Forty-five of these stand round the rim of a 57 mm wheel and pull carrier tape by its sprocket holes, 1.5 mm in diameter at 4 mm pitch. Each is set in a radial hole, 1.5 mm wide and 4 mm deep; outside the rim the tape is 0.3 to 0.6 mm thick, and a groove 2 mm wide and 2 mm deep in the pressing roller leaves room for the tip. The tape's pull is at most 1.2 N·m / 0.0285 m = 42 N, with the motor stalled, and at 48 m an hour every pin enters a hole 48 / 0.18 = 267 times an hour, whole shifts long. 150 machines a year take 150 × 45 = 6,750 pins.

The pin has to slip into a moving hole, pull, and slip out again without tearing it, and must do so for years without wearing thin. A separate pin can be turned from 2 mm bar and hardened. Stainless 420 hardens to 50 HRC and needs no plating, which would alter so small a diameter.

The shank is 1.46 mm thick and 4 mm long, and fills the depth of its hole. The 0.02 mm left all round is for retaining compound.

Outside the rim the pin tapers over 1.2 mm to a tip of 0.7 mm. A hole may thus be (1.5 − 0.7) / 2 = 0.4 mm out of place and still be caught, and the taper then draws it in. The tip stands 0.6 mm above the thickest tape and stays within the roller's groove.

If one pin took the whole pull, the shear at the rim would be 42 N / 1.67 mm² = 25 MPa.

The part in OpenSCAD (millimetres):

```openscad
// Feed pin. Set in the wheel with retaining compound; its cone enters the 1.5 mm sprocket holes of EIA-481. Origin: on the wheel's rim.

$fn = 96;

RUN = 0.04; // taken off the shank's diameter, as room for the retaining compound
PIN_D = 1.5;
PIN_L = 4;

r = (PIN_D - RUN) / 2;

rotate_extrude()
    polygon([[0, -PIN_L], [r - 0.2, -PIN_L], [r, 0.2 - PIN_L], [r, 0], [0.35, 1.2], [0, 1.2]]);
```
